Ten cables and hoses run along a channel in a robot's upper arm, and at two places a clamp must hold them in a slit rubber insert that is 28 mm wide, 32.3 mm high when free and 14 mm long. The channel floor, the datum, is flat for 52 mm across and has two M4 threads 43 mm apart, evenly about the insert; a cover closes the channel 36 mm above it. The cable loops beyond tug with up to 20 N as the arm swings, indoors, and with two clamps on each arm 3,000 are needed a year.

The clamp has to close a rubber block on its cables and stay under the cover. A bent strip does this in one piece: DC01 sheet, 1.5 mm thick and 14 mm wide, laser-cut with its holes, formed over a mandrel and zinc plated.

Inside it is 28 mm wide and 32 mm high. The insert is 0.3 mm higher, so tightening the feet squeezes the rubber shut round every lead. The top stands 33.5 mm above the channel floor, which leaves 2.5 mm under the cover.

The feet reach 51.5 mm overall and so stay on the flat of the floor. Their 4.5 mm holes are 43 mm apart. All four bends have an inside radius of one sheet thickness, which soft DC01 takes without cracking. The 20 N tug is small for two M4 screws, so the strip needs no ribs.

The model, in CadQuery:

```python
"""Arm cable clamp, lying on its side: the channel floor is the plane y = 0, the cover is toward +y, and the cables run along z."""

import cadquery as cq

CLEAR = {3: 3.4, 4: 4.5, 5: 5.5, 6: 6.6, 8: 9, 10: 11, 12: 13.5, 16: 18}
SADDLE_T, SADDLE_W, SADDLE_FOOT, SADDLE_SCREW = 1.5, 14, 11, 7.5
ARM_SADDLE = (28, 32)


def saddle(width, height):
    t = SADDLE_T
    inner, outer = width / 2, width / 2 + t
    end = (width + t) / 2 + SADDLE_FOOT

    strap = (
        cq.Workplane("XY")
        .polyline([
            (-end, 0), (-inner, 0), (-inner, height), (inner, height), (inner, 0), (end, 0),
            (end, t), (outer, t), (outer, height + t), (-outer, height + t), (-outer, t), (-end, t),
        ])
        .close()
        .extrude(SADDLE_W)
    )

    # square bends, one thickness inside
    strap = (
        strap.edges("|Z")
        .filter(lambda e: abs(e.Center().x) < outer + t / 2 and t / 2 < e.Center().y < height + t / 2)
        .fillet(t)
    )
    strap = (
        strap.edges("|Z")
        .filter(lambda e: abs(e.Center().x) < outer + t / 2 and not t / 2 < e.Center().y < height + t / 2)
        .fillet(2 * t)
    )

    # screw holes in the feet
    return (
        strap.copyWorkplane(cq.Workplane("XZ", origin=(0, 0, SADDLE_W / 2)))
        .pushPoints([(s * (width / 2 + SADDLE_SCREW), 0) for s in (1, -1)])
        .hole(CLEAR[4], t)
    )


result = saddle(*ARM_SADDLE)
```
